- Cross wall in a sealant metering unit. Four stand in a row between a base plate and a roof, both 130 mm wide and 120 mm apart.
- All four share one axis, 65 mm above the base plate.
- The first holds a gearbox and the second a gear pump: each has an 80 mm pilot and four M8 threads on a 120 mm circle, at 45°. A flexible coupling joins their shafts. The gearbox's flange is 110 mm square and lies under the roof.
- A cartridge tube, 79 mm across, passes through the other two.
- Base plate and roof are screwed to it at ±55 mm from the axis.
- Load: 120 N m about the axis if the pump seizes.
- 960 a year.

Gearbox, pump and cartridge need nearly the same hole, so one wall can do all three jobs. A bore of 80.16 mm centres the two pilots and lets the 79 mm cartridge tube slide through. On the cartridge's walls the four 9 mm screw holes stay empty. The bore's play is harmless, since the coupling is flexible.

I mill it from 16 mm plate in 6061-T6, 130 × 120 mm. That thickness leaves room for M6 threads in the edges: two in the foot, 15 mm deep, and two on top, 13 mm deep. At ±55 mm they pass 5 mm outside the M8 screw holes.

The gearbox's flange reaches 110 / 2 = 55 mm above the axis, and so does the wall. Under a flat roof that leaves no gap, and a flange that sits a little high keeps the roof off the wall. The heights of axis and roof are both given, so the room has to come out of the roof: I ask its designer for a step in the underside at the gearbox end, 1 mm deep, across the full width and 18 mm in from the edge. It gives the flange a gap of 1 mm and runs 1 mm over the first wall, which still carries the roof on 15 mm.

A seized pump puts 120 N m on the foot screws, or 120 / 0.11 = 1.1 kN each, which M6 holds.

Bore and face holes are milled; the edges are tapped in a jig. The wall is tumbled and anodised, with its threads masked.

The part in CadQuery (millimetres):

```python
"""Bulkhead. The origin lies on the shared axis, in the face toward the gearbox; Z runs along the axis and Y points up to the roof."""

import cadquery as cq

PITCH = {6: 1}
TAP_DRILL = {6: 5}
CLEARANCE = {8: 9}
MILLED_PLAY = 0.16


def tapped(body, m, plane, points, depth):
    for d, deep in ((m, depth), (TAP_DRILL[m], depth + 2 * PITCH[m])):
        body = body.copyWorkplane(plane).pushPoints(points).circle(d / 2).cutBlind(-deep)
    return body


UNIT_AXIS_H = 65
UNIT_PLATE_W = 130
UNIT_PILOT = 80
UNIT_CIRCLE = 120
BULKHEAD_T = 16
BULKHEAD_H = 120
BULKHEAD_SCREW_X = 55

foot = cq.Workplane("XZ", origin=(0, -UNIT_AXIS_H, BULKHEAD_T / 2))
roof = cq.Workplane("ZX", origin=(0, BULKHEAD_H - UNIT_AXIS_H, BULKHEAD_T / 2))

skin = (
    cq.Workplane("XY")
    .center(0, BULKHEAD_H / 2 - UNIT_AXIS_H)
    .rect(UNIT_PLATE_W, BULKHEAD_H)
    .extrude(BULKHEAD_T)
    .edges("|Z")
    .fillet(1)
)

part = (
    skin.copyWorkplane(cq.Workplane("XY"))
    .circle((UNIT_PILOT + MILLED_PLAY) / 2)
    .cutThruAll()
    .copyWorkplane(cq.Workplane("XY"))
    .polarArray(UNIT_CIRCLE / 2, 45, 360, 4)
    .circle(CLEARANCE[8] / 2)
    .cutThruAll()
)
part = tapped(part, 6, foot, [(-BULKHEAD_SCREW_X, 0), (BULKHEAD_SCREW_X, 0)], 15)
part = tapped(part, 6, roof, [(0, -BULKHEAD_SCREW_X), (0, BULKHEAD_SCREW_X)], 13)

result = part
```
